Stand for a mower engine. Datum: crankshaft axis and engine foot plane; x rearward, y right.

- Engine: four M8 bolts on a 254 mm circle at 45°, 90 mm pilot. Pulleys and clutch below, up to 152 mm across.
- Support: two deck tubes, tops 83 mm down and 25 mm above the deck, at x −270 and 180; M8 bolts at y ±134.
- Blade belt: leaves both sides under guards whose open ends stand at y ±117. Guards are 220 mm wide, tops 46 mm down, centred at x −12 left and −117 right.
- Alternator: axis at x 270, M8 bolts at y ±78, sliding ±12 mm. Its 70 mm pulley hangs below the foot plane.
- Clutch stop: M8 bolt through the right side at x 20, 38 mm down.
- Clutch lead: M16 gland through the top at x 130, y −82.

Total load 43 kg at 3 g. Hot, wet, vibrating. 500 yearly.

Engine and alternator share a belt, so their holes belong in one sheet. The stand is a single 3 mm S235 blank, laser cut and folded six times into a hat with closed ends: a top 230 mm wide, two walls, outward feet and a flap at each end.

The feet remain only over the tubes, 55 mm long in front and 50 mm behind. Beside them the walls run down to 3 mm above the deck, with windows for the blade belt. Each window is 4 mm narrower than its guard and ends 2 mm below the guard's top, so the guard covers it.

The guards cover only the windows. Walls that ended above the feet would leave a gap 34 mm high beside the guards, and a hand could reach the running clutch pulley 39 mm inside; behind the rear feet it could reach the alternator's belt, and through an open front end or an opening in the top ahead of the engine, the blade belt. So the walls run down, a flap 105 mm deep closes each end, and the top stays whole toward the front. Feet 60 mm long would still leave 12 mm open beside each 40 mm tube, and a finger could reach the blade belt 65 mm behind; these leave 7 mm.

At the windows the walls are 48 mm deep. The load gives 43 × 9.81 × 3 × 0.45 / 4 = 142 N m, about 40 MPa with the pilot hole taken out.

The alternator's bolts have slots, and an opening 82 mm wide lets its pulley through and slide. A 9 mm hole in the right wall takes the clutch stop.

The part in build123d (millimetres):

```python
"""Engine stand. It stands on the deck tubes alone, and the blade belt comes out through windows in its walls. The crankshaft's axis is x = y = 0, and the engine's foot plane is z = 330."""

from math import cos, radians, sin
from build123d import *

SIDES = (-1, 1)  # left, right
CLEAR = {4: 4.5, 6: 6.6, 8: 9, 10: 11, 12: 13}  # clearance holes, ISO 273
CROSS_H = 25
GLAND_D = 16
CRANK_X = (-463, -13)
DECK_ARM = 200
DECK_ARM_DROOP = 15
ARM_X = DECK_ARM * cos(radians(DECK_ARM_DROOP))
DECK_Z = 222
DECK_PIN_X = [x + ARM_X for x in CRANK_X]
STAND_FROM, STAND_TO, STAND_HALF, STAND_FOOT, STAND_FOOT_L, STAND_T, STAND_BOLT_Y, ENGINE_Z = -300, 345, 115, 36, 50, 3, 134, 330
CLUTCH_LEAD_AT = (130, -82)
ENGINE_BOLT_CIRCLE = 254
ENGINE_PILOT_D = 90
ALTERNATOR_X = 270
ALTERNATOR_EARS = 78
BELT_SLIDE = 12
ALTERNATOR_PULLEY_D = 70
CLUTCH_STOP_AT = (20, 292)
BELT_GUARD_X = (-12, -117)
BELT_GUARD_W = 220
BELT_GUARD_H = 62
DECK_GAP, SLIT = 3, 2  # under walls and flaps; beside feet and flaps, so that they fold freely


def polar(radius, angle, about=(0, 0)):
    return about[0] + radius * cos(radians(angle)), about[1] + radius * sin(radians(angle))


def outline(corners):
    """A face through corners (x, y) or (x, y, radius)."""
    with BuildSketch() as face:
        Polygon(*[c[:2] for c in corners], align=None)
        for x, y, *radius in corners:
            if radius:
                fillet(face.vertices().sort_by_distance((x, y, 0))[0], radius[0])
    return face.sketch


def folded(skin, t, r=None):
    """The section of a bent sheet. The metal lies left of the line skin; r is the inside radius, one for all bends or one each."""
    ways = [(Vector(b) - Vector(a)).normalized() for a, b in zip(skin, skin[1:])]
    lefts = [Vector(-w.Y, w.X) for w in ways]
    radii = r if isinstance(r, list) else [r or t] * (len(skin) - 2)
    near, far = [skin[0]], [tuple(Vector(skin[0]) + lefts[0] * t)[:2]]
    for point, a, b, inside in zip(skin[1:], lefts, lefts[1:], radii):
        outer = a.cross(b).Z > 0
        near.append((*point, inside + t * outer))
        far.append((*tuple(Vector(point) + (a + b) * (t / (1 + a.dot(b))))[:2], inside + t * (not outer)))
    return outline(near + [skin[-1], tuple(Vector(skin[-1]) + lefts[-1] * t)[:2]] + far[::-1])


def discs(d, places):
    with BuildSketch() as face:
        with Locations(*places):
            Circle(d / 2)
    return face.sketch


STAND_BOLTS = [(x, s * STAND_BOLT_Y) for x in DECK_PIN_X for s in SIDES]
ENGINE_BOLTS = [polar(ENGINE_BOLT_CIRCLE / 2, 45 + 90 * k) for k in range(4)]
STAND_FOOT_Z = DECK_Z + CROSS_H
STAND_UNDER_Z = ENGINE_Z - STAND_T

foot, half = STAND_HALF + STAND_FOOT, STAND_HALF - STAND_T
low, sill, hem = STAND_FOOT_Z - 1, STAND_FOOT_Z + 3 * STAND_T, DECK_Z + DECK_GAP
front_foot, rear_foot = [(x - STAND_FOOT_L / 2, x + STAND_FOOT_L / 2) for x in DECK_PIN_X]
with BuildPart() as stand:
    with BuildSketch(Plane.YZ.offset(STAND_FROM)):
        add(folded([(-foot, STAND_FOOT_Z), (-half, STAND_FOOT_Z), (-half, STAND_UNDER_Z), (half, STAND_UNDER_Z), (half, STAND_FOOT_Z), (foot, STAND_FOOT_Z)], STAND_T))
    extrude(amount=STAND_TO - STAND_FROM)
    for x, s in zip(BELT_GUARD_X, SIDES):
        near, far, top = x - BELT_GUARD_W / 2 + 2, x + BELT_GUARD_W / 2 - 2, DECK_Z + BELT_GUARD_H - 2
        with BuildSketch(Plane.XZ):
            add(outline([(front_foot[1], low), (rear_foot[0], low), (rear_foot[0], sill), (far, sill), (far, top, 12), (near, top, 12), (near, sill), (front_foot[1], sill)]))
            add(outline([(rear_foot[1], low), (STAND_TO + 1, low), (STAND_TO + 1, sill), (rear_foot[1], sill)]))
        extrude(amount=-s * foot, mode=Mode.SUBTRACT)
        with BuildSketch(Plane.XZ.offset(-s * half)):  # beside feet and window the wall runs down to the deck, to keep hands out
            for start, end in ((front_foot[1] + SLIT, near), (far, rear_foot[0] - SLIT), (rear_foot[1] + SLIT, STAND_TO)):
                add(outline([(start, hem), (end, hem), (end, sill + STAND_T), (start, sill + STAND_T)]))
        extrude(amount=-s * STAND_T)
    flap = half - 2 * STAND_T
    with BuildSketch(Plane.XZ):  # room for the flaps' bends, and slits beside them
        with Locations((STAND_FROM, ENGINE_Z), (STAND_TO, ENGINE_Z)):
            Rectangle(4 * STAND_T + 2, 4 * STAND_T)
    extrude(amount=flap + SLIT, both=True, mode=Mode.SUBTRACT)
    with BuildSketch(Plane.XZ):  # the top, with a flap down at each end
        add(folded([(STAND_TO, hem), (STAND_TO, ENGINE_Z), (STAND_FROM, ENGINE_Z), (STAND_FROM, hem)], STAND_T))
    extrude(amount=flap, both=True)
    with BuildSketch(Plane.XZ):
        add(discs(CLEAR[8], [CLUTCH_STOP_AT]))
    extrude(amount=-foot, mode=Mode.SUBTRACT)
    with BuildSketch(Plane.XY.offset(STAND_FOOT_Z)):
        Circle(ENGINE_PILOT_D / 2 + 0.2)
        add(discs(CLEAR[8], ENGINE_BOLTS + STAND_BOLTS))
        add(discs(GLAND_D + 0.3, [CLUTCH_LEAD_AT]))
        with Locations((ALTERNATOR_X, 0)):  # the alternator slides to tension its belt
            SlotCenterToCenter(2 * BELT_SLIDE, ALTERNATOR_PULLEY_D + 12)
            with GridLocations(0, 2 * ALTERNATOR_EARS, 1, 2):
                SlotCenterToCenter(2 * BELT_SLIDE + 4, CLEAR[8])
    extrude(amount=ENGINE_Z - STAND_FOOT_Z, mode=Mode.SUBTRACT)

result = stand.part
```
